The wearer unlocks a prosthetic wrist by pushing this piece back with the thumb of the other hand. It draws a sprung steel bolt with it. 150 are needed a year, in the colour of the arm.

Heights are from the bolt's axis, lengths from the M2 thread that crosses the bolt; minus is the way it draws back.
- Bolt: 4 mm across, moves 2.7 mm, pulls back with up to 3.2 N.
- Recess in the forearm's skin: 8.6 mm wide, from −8.5 to +5.8, floor at height 3.3. The skin is at 5.2.
- Slot through that floor to the bolt: 4.4 mm wide, from −4.7 to +2.3. The slider must stop here when the bolt is fully back.
- It may stand up to 1.5 mm out of the skin.

The spring asks for only 3.2 N, but a hard thumb may push on against the stop with 50 N. About 6 mm² of the stem bears there, which makes 8 MPa; PA12 stands some 45 MPa. So strength doesn't decide the material; colour and cost do. PA12 powder print takes the same paint as the arm and needs no tool.

The plate is 8 × 11 mm and 2.6 mm thick. It clears the recess by 0.3 mm at the sides and its floor by 0.2 mm, and stands 0.9 mm out of the skin, enough for a thumb to catch. Four shallow grooves across it give grip.

A 4 × 4 mm stem reaches through the slot. Its end is hollowed to the bolt's 4 mm diameter and sits astride it, so the slider can't twist. From −2 the stem has exactly 2.7 mm to the slot's end, which makes the stop. One M2 × 5 screw holds the slider to the bolt, with its head flush in a pocket 4.1 mm wide and 2 mm deep.

CAD program (FreeCAD, mm):

```python
"""Lock slider. Its stem sits astride the bolt.

z = 0 is the plate's underside, 3.5 above the bolt's axis; -y is the way it draws back.
LOCK_R (the bolt's axis) and SLIDER_Y (the plate's underside) count from the wrist's axis.
"""

import FreeCAD as App
import Part
from FreeCAD import Vector

LOCK_R = 24.8
BOLT_D = 4
SLIDER, SLIDER_Y, SLIDER_STEM, SLIDER_RIBS = (8, 11, 2.6), 28.3, 4, (-4.3, -3, 3, 4.3)
CLEAR = {1.6: 1.8, 2: 2.2, 2.5: 2.7, 3: 3.4}

width, length, high = SLIDER
slider = Part.makeBox(width, length, high, Vector(-width / 2, -length / 2, 0))
slider = slider.makeFillet(2, [e for e in slider.Edges if e.BoundBox.ZLength > high / 2])

stem_z = LOCK_R + BOLT_D / 4 - SLIDER_Y
stem = Part.makeBox(SLIDER_STEM, SLIDER_STEM, -stem_z, Vector(-SLIDER_STEM / 2, -SLIDER_STEM / 2, stem_z))
slider = slider.fuse(stem).removeSplitter()

cuts = [Part.makeCylinder(BOLT_D / 2, length, Vector(0, -length / 2, LOCK_R - SLIDER_Y), Vector(0, 1, 0))]
for y in SLIDER_RIBS:  # grooves for the thumb
    cuts.append(Part.makeCylinder(0.4, 2 * width, Vector(-width, y, high), Vector(1, 0, 0)))
cuts.append(Part.makeCylinder(CLEAR[2] / 2, length, Vector(0, 0, -length / 2)))
cuts.append(Part.makeCylinder(2.05, 2, Vector(0, 0, high - 2)))
for c in cuts:
    slider = slider.cut(c)

result = slider.removeSplitter()
Part.show(result)
```
